- Drives the rotor gear of a toy quadcopter from a small brushed motor.
- Datum: the motor's front face, z along its shaft.
- Shaft: plain, 1.0 mm, ending at z 5.0; a boss 3 mm across stands up to z 0.5.
- Mating wheel: nylon, 55 teeth, module 0.4, 20 degrees, profile shift -0.3, from z 1.7 to 4.3, floating 0.15 either way. Centres 13.26 mm apart, within 0.1.
- The wheel must turn once for five turns of the motor.
- The motor goes in with the pinion on its shaft, and the pinion passes a 5.9 mm hole; a ceiling lies at z 5.1.
- Torque up to 1.54 mN m, speed up to 30,500 rpm, no lubrication after assembly.
- 400,000 a year.

Five to one against 55 teeth means 11, few enough for the roots to be undercut. I move the profile out by 0.3 module, which thickens them and matches the wheel's shift. The tips come to 5.4 mm and pass the 5.9 mm hole.

Moulded acetal runs well dry against nylon. The tooth force is 1.54 / 2.2 = 0.7 N; on a root 0.61 mm thick and 2.6 mm of shared face that bends it with about 4 MPa.

The face is 3.6 mm, longer than the wheel's 2.6, so the wheel's float never runs it off the teeth.

It holds by press fit alone: a 0.95 mm bore, kept between 0.92 and 0.98. At a friction of 0.15, driving takes 1.54 / (0.15 x 0.5 x 3.14 x 3.3) = 2 MPa of grip; what creep leaves is still to be tested. A 0.3 mm lead-in starts it on the shaft.

The model, in FreeCAD:

```python
"""Pinion. Its z 0 lies 1.0 mm in front of the motor's front face."""

import math
import FreeCAD as App
import Part
from FreeCAD import Vector

MODULE = 0.4
PINION_TEETH = 11
SHIFT = 0.3
BACKLASH = 0.08
PINION_FACE = 3.6
PINION_BORE = 0.95


def gear_outline(teeth, shift, phase):
    """Involute teeth, 20 degrees; the first tooth's middle lies at phase."""
    pressure, pitch = math.radians(20), MODULE * teeth / 2
    base, tip, root = pitch * math.cos(pressure), pitch + MODULE * (1 + shift), pitch - MODULE * (1.25 - shift)
    involute = lambda a: math.tan(a) - a
    thickness = MODULE * (math.pi / 2 + 2 * shift * math.tan(pressure)) - BACKLASH / 2
    half = lambda r: thickness / (2 * pitch) + involute(pressure) - involute(math.acos(min(base / r, 1)))
    at = lambda r, a: Vector(r * math.cos(a), r * math.sin(a), 0)
    start, step = max(base, root), 2 * math.pi / teeth
    radii = [start + (tip - start) * k / 4 for k in range(5)]

    def flank(points):
        curve = Part.BSplineCurve()
        curve.interpolate(points)
        return curve.toShape()

    edges = []
    for k in range(teeth):
        middle = math.radians(phase) + k * step
        low, high = middle - half(start), middle + half(start)
        if root < start:
            edges.append(Part.LineSegment(at(root, low), at(start, low)).toShape())
        edges.append(flank([at(r, middle - half(r)) for r in radii]))
        edges.append(Part.Arc(at(tip, middle - half(tip)), at(tip, middle), at(tip, middle + half(tip))).toShape())
        edges.append(flank([at(r, middle + half(r)) for r in reversed(radii)]))
        if root < start:
            edges.append(Part.LineSegment(at(start, high), at(root, high)).toShape())
        edges.append(Part.Arc(at(root, high), at(root, middle + step / 2), at(root, low + step)).toShape())
    return Part.Face(Part.Wire(edges))


pinion = gear_outline(PINION_TEETH, SHIFT, 180).extrude(Vector(0, 0, PINION_FACE))
r = PINION_BORE / 2
bore = Part.makeCone(r + 0.2, r, 0.3).fuse(Part.makeCylinder(r, PINION_FACE - 0.3, Vector(0, 0, 0.3)))
pinion = pinion.cut(bore)

result = pinion
Part.show(result)
```
